A pipette's pump module hangs from its handle by this piece, which a user must attach and remove by hand. Heights are in mm from the handle's foot.
- Handle socket: entered sideways, from either end of the module. Its groove is 13.6 wide, from height 2.3 to 5.5, open at one end and closed 10.7 from the middle, with a 9.4 wide way below it.
- Each side of the groove has a V-notch, 3 off centre, reaching 7.5 from the middle.
- Module casing: two halves closing round this piece. Their top wall is 1.8 thick, from −4.2 to −2.4, with an opening 17.9 × 12.5.
- Piston rod: 6.5 diameter, sliding 30.3 through the centre, guided here.
- Pistons below this piece rise to height −6.1.
- Loads: 60 N upward when tips are picked up; at most 45 N to pull the module off, without play in use.
- Regreased twice a year; 3,000 needed yearly.

Springy catches and a sliding rod in one piece point to acetal. It is moulded with one slide, which forms the rod's guide, two coring holes and the catch slits.

The flange is 21 × 13.2 × 3 mm with chamfered ends to lead it in. A 1 mm slit frees a catch 1.3 mm thick in each long side. Its nose stands 8.5 mm from the root and must bend in by about 0.7 mm, a strain of 3 × 1.3 × 0.7 / (2 × 8.5²) = 1.9 %. The two catches are placed half a turn apart, so the module latches either way round.

Two low ribs on top of the flange stand 0.03 mm higher than the groove allows. They spring the socket slightly and take out the play.

Below, the casing's top wall is wedged between a 23 × 15.2 mm anchor and a 17.7 × 17 mm collar. The collar bears on the handle's foot and carries the 60 N, so the catches do not.

The model, in FreeCAD:

```python
"""Neck. Heights here are from the casing's lower edge; the handle's foot is at SOCKET_Z = 75."""

import math
import FreeCAD as App
import Part
from FreeCAD import Vector

WALL = 1.8
PLAY = 0.2
DRAFT, OUTER_DRAFT = 0.5, 1
HANDLE_Z = 157
LIP, LEDGE, LEAD_IN, GRIP = 2.3, (5.5, 6.9), 0.7, 0.03
CATCH_ROOT, CATCH_X, CATCH_END, CATCH_Y, CATCH_H, CATCH_FLANK, SLIT = -5.5, 3, 4.1, 6.2, 1.5, 55, 1
COVER_Z = 82
COVER_H = 72.6
SOCKET_Z = HANDLE_Z - COVER_Z
NECK = (17.6, 9.2)
FLANGE, WAIST_Y, COLLAR_Y, ANCHOR, NECK_END = (21, 13.2), 12.4, 17, (23, 15.2), 69.2
ROD_D = 6.5


def outline(corners, z=0, inset=0):
    """A level wire through corners (u, v) or (u, v, radius), with its sides moved in by inset."""
    points = [Vector(c[0], c[1], z) for c in corners]
    area = sum(points[i - 1].cross(points[i]).z for i in range(len(points)))
    bends = []
    for i, corner in enumerate(corners):
        a = (points[i] - points[i - 1]).normalize()
        b = (points[(i + 1) % len(points)] - points[i]).normalize()
        point = points[i] + (b - a) * (math.copysign(inset, area) / a.cross(b).z)
        if len(corner) == 3:
            radius, half = corner[2] - inset, a.getAngle(b) / 2
            reach = radius * math.tan(half)
            middle = point + (b - a).normalize() * (radius / math.cos(half) - radius)
            bends.append([point - a * reach, middle, point + b * reach])
        else:
            bends.append([point])
    edges = []
    for i, bend in enumerate(bends):
        edges.append(Part.LineSegment(bends[i - 1][-1], bend[0]).toShape())
        if len(bend) == 3:
            edges.append(Part.Arc(*bend).toShape())
    return Part.Wire(edges)


def slot(length, width, z):
    """A level wire along x with round ends."""
    r = width / 2
    x = length / 2 - r
    return Part.Wire([
        Part.LineSegment(Vector(-x, -r, z), Vector(x, -r, z)).toShape(),
        Part.Arc(Vector(x, -r, z), Vector(x + r, 0, z), Vector(x, r, z)).toShape(),
        Part.LineSegment(Vector(x, r, z), Vector(-x, r, z)).toShape(),
        Part.Arc(Vector(-x, r, z), Vector(-x - r, 0, z), Vector(-x, -r, z)).toShape(),
    ])


def mirrored(corners):
    return [*corners, *[(-u, *rest) for u, *rest in reversed(corners)]]


def drafted(corners, reach, angle=DRAFT):
    """Extrudes corners (x, z) along y from 0 to both sides, narrowing by the draft."""
    inset = reach * math.tan(math.radians(angle))
    sections = [outline(corners, -reach, inset), outline(corners), outline(corners, reach, inset)]
    return Part.makeLoft(sections, True, True).rotated(Vector(0, 0, 0), Vector(1, 0, 0), 90)


def slab(length, width, radius, z0, z1, angle=DRAFT):
    """A level plate with round corners, drafted to both sides of the parting."""
    plate = drafted([(-length, z0), (length, z0), (length, z1), (-length, z1)], width, angle)
    x, y = length / 2, width / 2
    rounded = outline([(-x, -y, radius), (x, -y, radius), (x, y, radius), (-x, y, radius)], z0 - 1)
    return plate.common(Part.Face(rounded).extrude(Vector(0, 0, z1 - z0 + 2)))


def catch_nose(side, z0, z1):
    """The V-shaped nose of one of the neck's catches"""
    x, half = -side * CATCH_X, CATCH_H / math.tan(math.radians(CATCH_FLANK))
    base, point = side * CATCH_Y, side * (CATCH_Y + CATCH_H)
    nose = outline([(x - half, base), (x, point, 0.3), (x + half, base)], z0)
    return Part.Face(nose).extrude(Vector(0, 0, z1 - z0))


def neck_cores():
    """The rod's guide between two coring holes, and the slits that free the catches."""
    top, foot = SOCKET_Z + LEDGE[1], NECK_END - 1
    inset = (top - foot) * math.tan(math.radians(DRAFT))
    radius = ROD_D / 2 + 0.22
    cores = [Part.makeCone(radius - inset, radius, top - foot, Vector(0, 0, foot))]
    hole = Part.makeLoft([slot(6, 2.2, top), slot(6 - 2 * inset, 2.2 - 2 * inset, foot)], True, True)
    hole = hole.rotated(Vector(0, 0, 0), Vector(0, 0, 1), 90)
    for x in (-5.7, 5.7):
        cores.append(hole.translated(Vector(x, 0, 0)))
    inner, edge = FLANGE[1] / 2 - 1.3, FLANGE[1] / 2 + 0.5
    slit = [(CATCH_ROOT, inner, 0.4), (CATCH_ROOT, inner - SLIT, 0.4), (CATCH_END + SLIT, inner - SLIT, 0.8),
            (CATCH_END + SLIT, edge), (CATCH_END, edge), (CATCH_END, inner)]
    bottom = SOCKET_Z + LIP - 0.5
    inset = (top - bottom) * math.tan(math.radians(DRAFT))
    for side in (1, -1):
        corners = [(-side * x, side * y, *r) for x, y, *r in slit]
        cores.append(Part.makeLoft([outline(corners, top), outline(corners, bottom, inset)], True, True))
    return Part.makeCompound(cores)


end, low, high = FLANGE[0] / 2, SOCKET_Z + LIP, SOCKET_Z + LEDGE[0] - PLAY

# Chamfered flange with a catch in each side; it bears on its four solid corners
edge = [(CATCH_END + SLIT / 2, low + PLAY), (5.8, low), (end - 1, low), (end, low + LEAD_IN), (end, high - LEAD_IN), (end - 1, high)]
part = drafted(mirrored(edge), FLANGE[1])
part = part.common(slab(*FLANGE, 2, low - 1, high + 1))
for side in (1, -1):
    part = part.fuse(catch_nose(side, low + 0.3, high - 0.3))
    # A ramped rib springs the socket's ledge, which clamps the flange on the lips
    rib = [(5.6, -0.1), (6.2, PLAY + GRIP), (6.8, PLAY + GRIP), (8.4, -0.1)]
    part = part.fuse(drafted([(side * x, high + z) for x, z in rib], 4.3))
part = part.fuse(Part.Face(slot(*NECK, COVER_H)).extrude(Vector(0, 0, low + 1 - COVER_H)))
# The collar carries the push onto the tips; the covers' roof is wedged between it and the anchor, close to their walls
part = part.fuse(slab(NECK[0] + 0.1, COLLAR_Y, 5, COVER_H - 0.15, SOCKET_Z + 0.06))
part = part.fuse(slab(NECK[0], WAIST_Y, 4, NECK_END + 1, COVER_H + 1))
part = part.fuse(slab(*ANCHOR, 1.5, NECK_END, COVER_H - WALL + 0.02, angle=OUTER_DRAFT))
part = part.removeSplitter()

result = part.cut(neck_cores()).removeSplitter()
Part.show(result)
```
